- Pivot for a small lever that lifts the safety shutter in a circuit breaker's cradle. There is one on each side plate.
- Datum: the side plate's outer face, distances inward unless stated.
- Side plate: 3 mm steel with an 8.3 mm hole. Both faces can be reached during assembly. Outside, 22 mm are free.
- Lever: 3 thick, 10 mm bore, its middle plane at 11. It swings 36° each time the breaker is racked in or out.
- The lever's far end works in a 4 mm slot in the shutter, so it must not wander sideways by more than 0.5 mm either way.
- Load on the pivot: about 10 N, from 7.5 N of shutter pull at 32 mm and the breaker's push at 14 mm.
- The lever goes on after the pivot is fixed.
- Greased, dry indoor switchboard. 6,000 a year.

Ten newtons ask for no strength; the stud has to hold the lever square and at the right distance from the plate. All its features are round and on one axis, so it is turned from free-cutting bar and zinc plated.

A 16 mm collar, 6.4 long, seats on the plate's inside and sets the lever's distance. The journal beyond it is 9.9 for the 10 mm bore. An E-clip in an 8 mm groove keeps the lever on, with 0.1 mm of play on each face. Between collar and clip, both 16 mm across, the lever can also tilt: with the clip's 0.025 of slack in its groove, that makes most at the shutter's slot when the shutter is down. The lever then slopes 46° and meets the slot 32 / cos 46° = 46 mm from the pivot, where it can wander 0.225 / 16 × 46 = 0.65 mm. This misses the 0.5 allowed, and thinner sheet adds to it. So shim rings 10 × 16 × 0.1 must go between lever and clip, as many as still let the clip in: less than 0.1 mm of play is then left in all, which makes at most 0.1 / 16 × 46 = 0.29 mm.

Toward the plate an 8 mm neck centres the stud in its hole. An M8 thread follows and stands 14 out. Washer, lock washer and nut need 1.6 + 2 + 6.8 = 10.4 of that. The thread's 6.2 mm relief ends 1 mm outside the plate, under the washer, so the nut tightens on full thread and clamps the collar hard.

CAD program (FreeCAD, mm):

```python
"""Shutter stud. z = 0 is the side plate's outer face, and z runs outward, so what lies inward is negative."""

import FreeCAD as App
import Part
from FreeCAD import Vector

PLATE = 3
SIDE_X = 165
SHUTTER_LEVER_X = 154


def shaft(start, *steps, lead=0.5):
    """A turned body from (diameter, end) steps, chamfered at both ends."""
    corners, at = [], start
    for d, end in steps:
        corners += [(d / 2, at), (d / 2, end)]
        at = end
    if lead:
        corners[:1] = [(steps[0][0] / 2 - lead, start), (steps[0][0] / 2, start + lead)]
        corners[-1:] = [(steps[-1][0] / 2, at - lead), (steps[-1][0] / 2 - lead, at)]
    points = [Vector(x, 0, z) for x, z in [(0, start), *corners, (0, at)]]
    profile = Part.Face(Part.makePolygon(points + points[:1]))
    return profile.revolve(Vector(0, 0, 0), Vector(0, 0, 1), 360)


CLIPS = {3.2: (7, 0.6), 4: (9, 0.7), 5: (11, 0.7), 6: (12, 0.7), 8: (16, 1)}  # groove: outside, thickness


def clip_grooves(body, groove, *faces):
    """Grooves for E-clips that stand on these coordinates."""
    for at in faces:
        base = Vector(0, 0, at - 0.025)
        width = CLIPS[groove][1] + 0.05
        ring = Part.makeCylinder(10, width, base).cut(Part.makeCylinder(groove / 2, width, base))
        body = body.cut(ring)
    return body


seat = SHUTTER_LEVER_X - SIDE_X
stud = shaft(seat - 4.5, (9.9, seat + 1.6), (16, -PLATE), (8, -1.5), (6.2, 1), (8, 14), lead=0.8)
stud = clip_grooves(stud, 8, seat - 2.6)

result = stud.removeSplitter()
Part.show(result)
```
